- The moving piece of a crash buffer under a robot's link: it takes the blow from a fixed blade and squeezes a rubber block, in either direction.
- x from the joint's axis along the link, y across.
- Blade: 6 mm thick, at radius 78 mm. First contact between 170.3° and 171.5° from straight ahead.
- Guides: two posts with faces at x 93, from y ±21.5 to ±31; a wall at x 149.2, 82 mm long. Height between floor and cover: 7.3 mm.
- Block with its end plates: 51 mm long in y, 36 mm wide, centred at x 123.6; it bulges to 41 mm.
- Travel: 15.5 mm each way, ended on the posts.
- Forces: 3.2 kN at the blade, 2.56 kN from the block.
- At full travel, stay within 65 mm of the centreline.
- 300 a year; idle for years, greased.

The blade is 46 mm off the block's line, so the slide wants to tilt, and its guide length matters most. A frame round the block needs only 67 mm. Shifted 15.5 mm, it would end at y 18 and leave one post. I therefore add a front rail 86 mm long, which still overlaps that post by 6 mm, about 3 mm of it flat between the rounded corners.

The window is 41 × 51 mm. Its ends push the plates, so one block works both ways.

A round head of 19 mm meets the blade at 170.8° and presents the same curve from both sides. The 12 mm neck bends with 3,200 × 15.1 / 168 mm³ = 288 MPa at the rail. The 10 mm rail is worse, an estimated 465 MPa still to be tested, so I use 42CrMo4 at 30 HRC, which yields at about 800.

It is milled 7 mm thick, with 2.2 mm inside radii, and zinc-plated.

CAD program (CadQuery, mm):

```python
"""J1 buffer slide. It goes in with grease on its rails.
It is drawn with z down and its upper face on z = 0; in the buffer that face lies 4.15 below the link."""

import cadquery as cq

EDGE = 0.5  # chamfer of the window's edges, where the block bulges
STOP_X = 78


class BUFFER:
    """J1's buffer under link 1, for full speed with full load; x counts from the J1 axis and z down from the link.
    Its block stands between two plates in a window through the slide, with a pocket to match in case and cover, so the slide squeezes it either way. It moves only in a crash."""
    long = 45  # the polyurethane block as fitted
    plate_t, window_w, corner_r = 3, 41, 2.2  # the window leaves the block room to bulge
    head_d, neck_w, rail_w, rail_l, back_w, bar_w, slide_t = 19, 12, 10, 86, 5, 8, 7  # the slide
    side_play = 0.1  # a side in the guide
    post_x = (85, 93)  # two posts and a wall guide the slide


BUFFER.slide_from = BUFFER.post_x[1] + BUFFER.side_play
BUFFER.slide_to = BUFFER.slide_from + BUFFER.rail_w + BUFFER.window_w + BUFFER.back_w
BUFFER.x, BUFFER.window_l = BUFFER.slide_from + BUFFER.rail_w + BUFFER.window_w / 2, BUFFER.long + 2 * BUFFER.plate_t


def rectangle(x, width, r=0):
    """A plate as thick as the slide, from x[0] to x[1] and centred on y = 0."""
    plate = cq.Workplane("XY").center(sum(x) / 2, 0).rect(x[1] - x[0], width).extrude(BUFFER.slide_t)
    return plate.edges("|Z").fillet(r) if r else plate


def buffer_window():
    return rectangle((BUFFER.x - BUFFER.window_w / 2, BUFFER.x + BUFFER.window_w / 2), BUFFER.window_l, BUFFER.corner_r)


def is_root(edge):
    """The inner corners at the neck's ends and where the frame meets the rail."""
    x, y = edge.Center().x, abs(edge.Center().y)
    at_neck = abs(y - BUFFER.neck_w / 2) < 0.01
    at_frame = abs(x - rail_to) < 0.01 and abs(y - frame_l / 2) < 0.01
    return at_neck or at_frame


# A frame round the window, with a long rail toward the posts and a round head on a neck.
rail_to, frame_l = BUFFER.slide_from + BUFFER.rail_w, BUFFER.window_l + 2 * BUFFER.bar_w
slide = (
    rectangle((BUFFER.slide_from, BUFFER.slide_to), frame_l, 1)
    .union(rectangle((BUFFER.slide_from, rail_to), BUFFER.rail_l, 1))
    .union(rectangle((STOP_X, rail_to), BUFFER.neck_w))
    .union(cq.Workplane("XY").center(STOP_X, 0).circle(BUFFER.head_d / 2).extrude(BUFFER.slide_t))
    .edges("|Z").filter(is_root).fillet(BUFFER.corner_r)
)

# The window, chamfered at both faces
window_rim = cq.selectors.BoxSelector(
    (BUFFER.x - BUFFER.window_w / 2 - 1, -BUFFER.window_l / 2 - 1, -1),
    (BUFFER.x + BUFFER.window_w / 2 + 1, BUFFER.window_l / 2 + 1, BUFFER.slide_t + 1),
    boundingbox=True,
)
slide = slide.cut(buffer_window()).faces("<Z or >Z").edges(window_rim).chamfer(EDGE)

result = slide
```
